Air must pass through a condenser's fins on its way to the fan, not round them. The fin block is 355 mm wide and 288 mm high. It stands between two end plates that run 130 mm back from a front wall, and its rear face is 112 mm from that wall. The end plates' rear edges turn outward and take four 4.2 mm screws, at ±198 mm across and ±100 mm up from the block's centre. The fan, on the same centre, weighs 1.9 kg, has a 246 mm throat and a 260 mm square frame, and is held by 4.2 mm screws on a 230 mm square. The space is dusty and warm but dry; 3,000 are needed a year.

One folded sheet can carry the fan and close the duct above and below the fins. I use 1.2 mm galvanised steel, laser-cut and folded, which needs no paint in a dry bay. The fan's 19 N is a small load for it.

The back is 416 × 294 mm, wide enough to reach the end plates' screws. The top and bottom fold forward 130 mm, almost to the front wall. Inside they are 291.6 mm apart, so only 1.8 mm is left above and below the fins for air to bypass. These folds are 354 mm long and drop between the end plates.

The opening is 246 mm, the same as the fan's throat, so no edge stands in the stream. The back sits about 18 mm behind the fins, which lets air from the corners reach the opening. Holes are 5.5 mm where screws pass into the end plates, and 3.3 mm where the fan's tapping screws cut their own thread.

CAD program (FreeCAD, mm):

```python
"""Fan shroud, lying on its back: the origin is on the fan's centre line, in the back's rear face; as fitted, y is up and z points forward to the front wall."""

import math

import FreeCAD as App
import Part
from FreeCAD import Vector

COVER_T = 1.2
PLENUM = 130
FIN_H = 288
FAN_D = 254
UP = Vector(0, 0, 1)


def corners(x, y):
    return [(i * x, j * y) for i in (-1, 1) for j in (-1, 1)]


SHROUD_SCREWS, FAN_SCREWS = corners(198, 100), corners(115, 115)


def rod(d, z0, z1, centre=(0, 0)):
    return Part.makeCylinder(d / 2, z1 - z0, Vector(*centre, z0))


def holes(spots, d, reach=7):
    """Holes for the fasteners at spots."""
    return [rod(d, -reach, reach, spot) for spot in spots]


def flange(edge, height, length, t, r):
    """Bend and upright leg on the +y side, from the flat sheet's edge, at an inside radius of r."""
    x = -length / 2
    outside = r + t

    def bend(radius):
        s = radius * math.sqrt(0.5)
        return Part.Arc(
            Vector(x, edge, outside - radius),
            Vector(x, edge + s, outside - s),
            Vector(x, edge + radius, outside),
        ).toShape()

    leg = Part.makePolygon([
        Vector(x, edge + outside, outside),
        Vector(x, edge + outside, height),
        Vector(x, edge + r, height),
        Vector(x, edge + r, outside),
    ])
    end = Part.makeLine(Vector(x, edge, t), Vector(x, edge, 0))
    section = Part.Wire([bend(outside), *leg.Edges, bend(r), end])
    return Part.Face(section).extrude(Vector(length, 0, 0))


def pan(w, h, t, height, trim):
    """Sheet, w by h outside, on z = 0, with flanges N and S of the given height, trimmed at each end."""
    r = t
    edge = h / 2 - (r + t)
    sheet = Part.makeBox(w, 2 * edge, t, Vector(-w / 2, -edge, 0))
    north = flange(edge, height, w - 2 * trim, t, r)
    south = north.rotated(Vector(0, 0, 0), UP, 180)
    return sheet.multiFuse([north, south]).removeSplitter()


p = pan(416, FIN_H + 6, COVER_T, PLENUM, 31)
p = p.cut([
    rod(FAN_D - 8, -1, COVER_T + 1),
    *holes(SHROUD_SCREWS, 5.5),
    *holes(FAN_SCREWS, 3.3),
])

result = p
Part.show(result)
```
